Status lights on a motor controller are small lamps on a board inside a sealed cover. Each needs something to carry its light to the front face. There are 15 alike in a unit, so 150,000 a year, fitted by hand from the front.

Depths are from the control face.

- The cover's wall is 3 thick and has a hole 2.1 across for each light. You may have a seat sunk round the hole.
- A self-adhesive foil, 0.2 thick, lies flush with the face over the finished light. Its window is 2.1 across. The foil is what keeps water out, so it needs something to stick to right round the window.
- Under the foil, a radius of 4.4 about each light is free.
- The board's front is 13 deep. Leave 1.5 before it for the lamp.

The conveyor shakes the unit with shocks of 10 g, and nothing may work loose; -10 to 40 °C.

Shaped like a nail, the pipe has a wide head for the foil and a rod for the light. It is injection moulded in smoked clear PC, in a polished mould, since rough walls would scatter the light.

The head is 5.5 across and 1.2 thick. Round the 2.1 window that leaves (5.5 - 2.1) / 2 = 1.7 for the foil to stick to. Its top lies 0.2 deep, level with the foil's bed, and its underside stops the pipe at the right depth in its seat.

Within the wall the rod is 2.12 across in a 2.1 hole. That light press holds it against shaking, and a thumb can still push it in. Behind the wall it tapers to 1.7, which helps it into the hole and out of the mould. It ends 11.5 deep, leaving the 1.5 for the lamp.

A flat takes 0.4 off the head's edge. The gate sits there, so its stub does not jam in the seat.

The part in CadQuery (millimetres):

```python
"""Light pipe."""

import cadquery as cq

WALL = 3
FACE = 79
LIGHT = 2.1
LIGHT_LAND, LIGHT_HEAD_T = 1.7, 1.2  # round each window the foil is stuck so wide to the light pipe's head, and across its seam
LIGHT_TIGHT, LIGHT_GAP, LIGHT_FLAT = 0.02, 1.5, 0.4  # a light pipe in its hole, its distance from the board, and the flat for its gate
FOIL = 0.2
CONTROL_SEAT = 66  # the control board's front
hole = LIGHT
face = FACE

pipe = (
    cq.Workplane("XZ")
    .polyline([
        (0, -FOIL),
        (hole / 2 + LIGHT_LAND, -FOIL),
        (hole / 2 + LIGHT_LAND - 0.05, -FOIL - LIGHT_HEAD_T),
        ((hole + LIGHT_TIGHT) / 2, -FOIL - LIGHT_HEAD_T),
        ((hole + LIGHT_TIGHT) / 2, -WALL),
        (hole / 2 - 0.2, -(face - CONTROL_SEAT - LIGHT_GAP)),
        (0, -(face - CONTROL_SEAT - LIGHT_GAP)),
    ])
    .close()
    .revolve(360, (0, 0), (0, 1))
)

flat = (
    cq.Workplane(cq.Plane((hole / 2 + LIGHT_LAND - LIGHT_FLAT, 0, -FOIL), (0, 1, 0), (1, 0, -0.04)))
    .rect(10, 10)
    .extrude(2)
)

result = pipe.cut(flat)
```
